Two clamp jaws must always stay equally far from the centre. A small lever turns about that centre and drives each jaw through a link; please design the lever, twelve a year.

Datum is the pivot. The lever turns on a fixed bronze bush, just under 20 mm in diameter, with 8.4 mm between its shoulders. With a row gripped, the link joints lie 9 mm left and 40 mm behind, and 9 mm right and 40 mm in front. Each link turns below the lever on its own bush, clamped against the lever by an M6 screw that reaches 7.6 mm into it.

If the machine hits its end stop, both links pull the same way, square to the line of the jaws' rows, with 1.45 kN each. It moves only when the clamp opens or shuts. Dusty, no regular oiling.

Both links pulling one way bend the lever about its pivot like a beam held in the middle, and that is exactly where the largest hole is. The moment is 1,450 x 40 = 58 Nm.

The lever is 8 mm S235 plate, 32 mm wide, with round ends. Beside the 20 mm eye, 6 mm remains on each side, with a section modulus of 1,032 mm³: 56 MPa, about a quarter of the steel's yield. The 8 mm thickness leaves 0.4 mm of end float on the bush and gives the M6 screws 7.6 mm of thread.

The joints lie 41 mm from the pivot, since √(9² + 40²) = 41. The outline is laser-cut. The eye is then reamed, because it runs on bronze, and the two joint holes are tapped M6. Zinc plating protects it in the dust.

The part in OpenSCAD (millimetres):

```openscad
// Centring lever.

$fn = 96;

LEVER_R = 41;
LEVER_W = 32;
LINK_T = 8;
LEVER_EYE_D = 20;
LEVER_PIN_D = 6;

eps = 0.01;

LEVER_PINS = [for (s = [-1, 1]) [s * LEVER_R, 0]];

module holes(mouths, d, depth) {
    for (p = mouths)
        translate([p[0], p[1], -eps])
            cylinder(d = d, h = depth + 2 * eps);
}

difference() {
    linear_extrude(LINK_T)
        hull()
            for (p = LEVER_PINS)
                translate(p)
                    circle(d = LEVER_W);
    holes([[0, 0]], LEVER_EYE_D, LINK_T);
    holes(LEVER_PINS, LEVER_PIN_D, LINK_T);
}
```
